Each leg of a magnetic climbing robot is a gear case filled with soft grease and open at the bottom. This part closes it. A magnet pack hangs below, inside a cap that is pushed up from underneath.

Positions are from the leg's centre and the case's underside.

- Case opening: 80 x 166 mm with R30 corners. Case: 106 x 184.
- Two M3 threads in the case at 0, ±87 hold this part while the pack is off.
- The pack pulls down with 5.4 kN. Its four M6 screws pass through at ±41.5, ±86 into the case. Shims below set the magnets' height.
- The cap is 99.6 x 184.2 inside with R8.5 corners. Sea water must not get in between cap and part.
- Two M3 screws hold the cap at each end, at ±24 and 5 below the case.
- 200 a year.

A milled plate of aluminium 6061, 99.4 x 184 x 10 mm, fills the cap's mouth with 0.1 to spare all round. The cap's screws enter 5 below the case, so 10 mm puts their M3 threads in the middle of the edge.

Four plain 6.6 mm holes let the magnet pack bolt straight to the gear case. The 5.4 kN runs through the screws into the case, so it doesn't bend the plate.

Round the edge runs a groove 2 wide and 1.1 deep for a 1.5 mm O-ring. With the gap, the cord has 1.2 and is squeezed by a fifth. The groove lies below the edge threads.

The upper face has no groove. It goes against the case on a film of non-setting liquid gasket, laid round the opening and round each screw hole. That keeps the grease in, and stops sea water from passing round the O-ring through the M6 holes.

A pocket of 72 x 130 mm, 6 deep, in the upper face saves about 150 g and holds some 55 ml more grease. It stops 27 short of each end, where the screws need solid metal.

The model, in OpenSCAD:

```openscad
// Sump plate. z = 0 is its own underside, 10 below the case's.

$fn = 96;
eps = 0.01;

EDGE_PITCH = 0.5;
EDGE_CLEARANCE = 3.4;
PACK_CLEARANCE = 6.6;
FLUSH_HEAD = 2.24;  // ISO 10642, in diameters
EDGE_SCREW = 3;  // in the edges of plates
EDGE_THREAD = 10;
SIDES = [-1, 1];

HALF_DEPTH = 100;
LEG_Z = 67;
FACE_T = 8;
INNER_Y = HALF_DEPTH - FACE_T;
POCKET_R = 8.5;  // inside corners of milled pockets
PACK_BOLT_SPOTS = [41.5, 86];
SUMP_SCREW_Y = 87;
SUMP_OUTLINE = [99.4, 2 * INNER_Y, 8.4];  // width, length, corner radius
SUMP_T = 10;
SUMP = [36, 65, 6];  // half width, half length, depth
SUMP_LEAD_IN = 0.3;
CAP_GROOVE = [2, 1.1, 1];  // width, depth, from the plate's underside
SUMP_Z = LEG_Z - SUMP_T;
CAP_SCREW_X = 24;
CAP_SCREW_Z = 62;

function widened(outline, by) = outline + [2 * by, 2 * by, by];

CAP_ROOM = widened(SUMP_OUTLINE, 0.1);

module rounded_rectangle(outline) {
    r = outline[2];
    offset(r = r)
        square([outline[0] - 2 * r, outline[1] - 2 * r], center = true);
}

module pack_plate(outline, thickness, lead_in) {
    r = outline[2];
    hull()
        for (i = SIDES, j = SIDES)
            translate([i * (outline[0] / 2 - r), j * (outline[1] / 2 - r), 0]) {
                cylinder(h = lead_in, r1 = r - lead_in, r2 = r);
                translate([0, 0, lead_in])
                    cylinder(h = thickness - lead_in, r = r);
            }
}

module through_hole(d, wall) {
    translate([0, 0, -eps])
        cylinder(h = wall + 2 * eps, d = d);
}

module flush_screw_hole(d, clearance, wall) {
    sink = FLUSH_HEAD * d;
    through_hole(clearance, wall);
    translate([0, 0, -eps])
        cylinder(h = sink / 2 - 1 + eps, r1 = sink / 2 + eps, r2 = 1);
}

module tapped_hole(d, depth, pitch) {
    translate([0, 0, -eps]) {
        cylinder(h = depth + eps, d = d);
        cylinder(h = depth + 3 * pitch + eps, d = d - pitch);
    }
}

module pocket() {
    translate([0, 0, SUMP_T - SUMP[2]])
        linear_extrude(SUMP[2] + eps)
            rounded_rectangle([2 * SUMP[0], 2 * SUMP[1], POCKET_R]);
}

module cap_groove() {
    translate([0, 0, CAP_GROOVE[2]])
        linear_extrude(CAP_GROOVE[0])
            difference() {
                rounded_rectangle(CAP_ROOM);
                rounded_rectangle(widened(SUMP_OUTLINE, -CAP_GROOVE[1]));
            }
}

difference() {
    pack_plate(SUMP_OUTLINE, SUMP_T, SUMP_LEAD_IN);
    pocket();
    cap_groove();

    for (i = SIDES, j = SIDES)
        translate([i * PACK_BOLT_SPOTS[0], j * PACK_BOLT_SPOTS[1], 0])
            through_hole(PACK_CLEARANCE, SUMP_T);

    for (side = SIDES)
        translate([0, side * SUMP_SCREW_Y, 0])
            flush_screw_hole(EDGE_SCREW, EDGE_CLEARANCE, SUMP_T);

    for (side = SIDES, k = SIDES)
        translate([k * CAP_SCREW_X, side * INNER_Y, CAP_SCREW_Z - SUMP_Z])
            rotate([side * 90, 0, 0])
                tapped_hole(EDGE_SCREW, EDGE_THREAD, EDGE_PITCH);
}
```
